- Closes the underside of a drone's motor pod and carries the motor's speed controller.
- Origin on the rotor's axis, arm toward −x, mm.
- Pod face: a disc of 70 with a neck 37 wide toward the arm. At x = −53 the arm's socket begins and hangs 3 below this face.
- Fixing: four M3 threads, 8 deep, at (±21.6, ±21.6).
- Controller: 72 × 31 × 17, 90 g, centred at x = −9, bonded on inside. It passes about 11 A in hover and 57 A at most, and must lose its heat.
- Position lamp: a 5.9 mm body at (0, −26), shining down.
- The propeller's downwash sweeps the pod. Rain and salt air.
- 360 a year.

The cover is also the controller's heat sink, so plastic is out. With the controller bonded to its inner face, a thin aluminium sheet passes the heat straight into the downwash. I use 5052, which stands salt air well, 1.5 mm thick and anodised.

The outline follows the pod: a 70 mm disc and a 37 mm neck, with 6.5 mm fillets where they meet. The neck ends at x = −52.5, half a millimetre short of the arm's socket, since the socket hangs lower than the sheet is thick.

Four 3.4 mm holes take the M3 screws, and a 6 mm hole takes the lamp. The part is flat, so the laser cuts all of it in one go, without tooling or bends. Controller and lamp come away with the cover when it is unscrewed.

The part in build123d (millimetres):

```python
"""Pod cover."""

import math
from build123d import *

def sin(degrees):
    return math.sin(math.radians(degrees))


def cos(degrees):
    return math.cos(math.radians(degrees))


def polar(radius, count, start=0):
    return [(radius * cos(start + 360 * k / count), radius * sin(start + 360 * k / count)) for k in range(count)]


CLEAR = {3: 3.4, 4: 4.5}  # ISO 273 medium holes
ARM_GRIP = 45
POD_D = 70
POD_CORNER = 6.5
SOCKET_D = 36
SOCKET_FLOOR = -53
SOCKET_MOUTH = SOCKET_FLOOR - ARM_GRIP
EAR_L = 24
EAR_Y = 30
COVER_T = 1.5
COVER_SCREWS = polar(30.5, 4, 45)
LAMP_AT, LAMP_HOLE = (0, -26), 6


def pod_plan():
    with BuildSketch() as sketch:
        Circle(POD_D / 2)
        Rectangle(-SOCKET_MOUTH, SOCKET_D + 1, align=(Align.MAX, Align.CENTER))
        with Locations((SOCKET_MOUTH, 0)):
            Rectangle(EAR_L, EAR_Y, align=Align.MIN)
        fillet(sketch.vertices().filter_by(lambda v: SOCKET_MOUTH + 1 < v.X < 0 and abs(v.Y) < EAR_Y - 1), POD_CORNER)
        fillet(sketch.vertices().filter_by(lambda v: abs(v.Y - EAR_Y) < 0.01), 3)
    return sketch.sketch


with BuildPart() as part:
    extrude(pod_plan(), COVER_T)
    split(bisect_by=Plane.YZ.offset(SOCKET_FLOOR + 0.5))
    with Locations(*COVER_SCREWS):
        Hole(CLEAR[3] / 2)
    with Locations(LAMP_AT):
        Hole(LAMP_HOLE / 2)

result = part.part
```
